This is the body of a privacy lock cylinder for bathroom doors. Datum: barrel axis at mid-length.

- **Lock case:** DIN 18252 profile, 33 mm high, barrel 17, round-footed leg 10 wide; 70 long. M5 fixing across the leg, 19 below the axis, at mid-length.
- **Rotors, one from each end:** 12.92 mm journals before plating. Their 14.0 mm heads bear 33 from mid-length.
- **Cam at mid-length:** 8.5 wide, lug sweeping 15 radius all round.
- **Clips on the rotors:** outer faces 4.75 from mid-length, bearing outward on the body; 0.25 end play wanted.
- **Detent, 20 toward the knob end:** 3 mm ball and 2.8 mm spring push up on the rotor from inside the leg. A 3.13 mm plug is pressed in from below.

The lug puts 80 N sideways on the rotors. Steam and cleaning sprays; dark metal look. 20,000 a year. Our machines cannot hold profile shorter than 132 mm.

The lock case sets the section, so I start from drawn brass profile, CW617N, and only cut what the moving parts need. Two housings are made from one length, because one alone is too short to hold.

The bores are 13 mm, reamed in one pass so that both rotors line up. That gives 0.08 mm of play, and 10 microns of black nickel on each surface takes half of it. Recesses 14.3 mm across and 2 deep put their floors at 33 mm.

A straight window 10 mm wide places its walls 5 mm from the middle, which gives the clips their 0.25. Its floor lies 15.5 mm below the axis, 0.5 under the lug, and leaves 1 mm of brass above the M5 hole. Going deeper would thin that further.

The detent bore is 3.1 mm, drilled and reamed from the foot into the rotor bore and countersunk to 3.8 to start the plug. The M5 hole is countersunk on both sides.

The part in CadQuery (millimetres):

```python
"""Housing. The knob end is at -z."""

import cadquery as cq

LENGTH, HEIGHT, BARREL_D, LEG_W = 70, 33, 17, 10
BLEND_R, EDGE = 1, 0.4
FOOT = HEIGHT - BARREL_D / 2  # axis to underside
WINDOW_W, WINDOW_FLOOR = 10, 15.5
FIXING_D, FIXING_DROP, FIXING_SINK_D = 5, 19, 6
RECESS_D = 14.3
BORE_D, RECESS_DEPTH = 13, 2
DETENT_AT = 20
DETENT_BORE_D = 3.1
DETENT_SINK_D = 3.8


def euro_body():
    barrel = cq.Workplane("XY").circle(BARREL_D / 2).extrude(LENGTH / 2, both=True)
    leg = (
        cq.Workplane("XY")
        .center(0, -(FOOT - LEG_W / 2) / 2)
        .slot2D(FOOT + LEG_W / 2, LEG_W, 90)
        .extrude(LENGTH / 2, both=True)
    )
    corners = cq.selectors.BoxSelector((-BARREL_D / 2, -BARREL_D / 2, -1), (BARREL_D / 2, -1, 1))
    return barrel.union(leg).edges("|Z").edges(corners).fillet(BLEND_R)


housing = euro_body().faces("|Z").edges().chamfer(EDGE)

for plane, side in (("XY", 1), ("YX", -1)):
    end = cq.Workplane(plane, origin=(0, 0, side * LENGTH / 2))
    housing = (
        housing.copyWorkplane(end)
        .pushPoints([(0, 0)])
        .cboreHole(BORE_D, RECESS_D, RECESS_DEPTH)
    )

housing = housing.cut(cq.Workplane("XY").box(2 * BARREL_D, 2 * WINDOW_FLOOR, WINDOW_W))

for plane, side in (("YZ", 1), ("ZY", -1)):
    flank = cq.Workplane(plane, origin=(side * LEG_W / 2, -FIXING_DROP, 0))
    housing = (
        housing.copyWorkplane(flank)
        .pushPoints([(0, 0)])
        .cskHole(FIXING_D, FIXING_SINK_D, 90)
    )

underside = cq.Workplane("XZ", origin=(0, -FOOT, -DETENT_AT))
housing = (
    housing.copyWorkplane(underside)
    .pushPoints([(0, 0)])
    .cskHole(DETENT_BORE_D, DETENT_SINK_D, 90, depth=FOOT)
)

result = housing
```
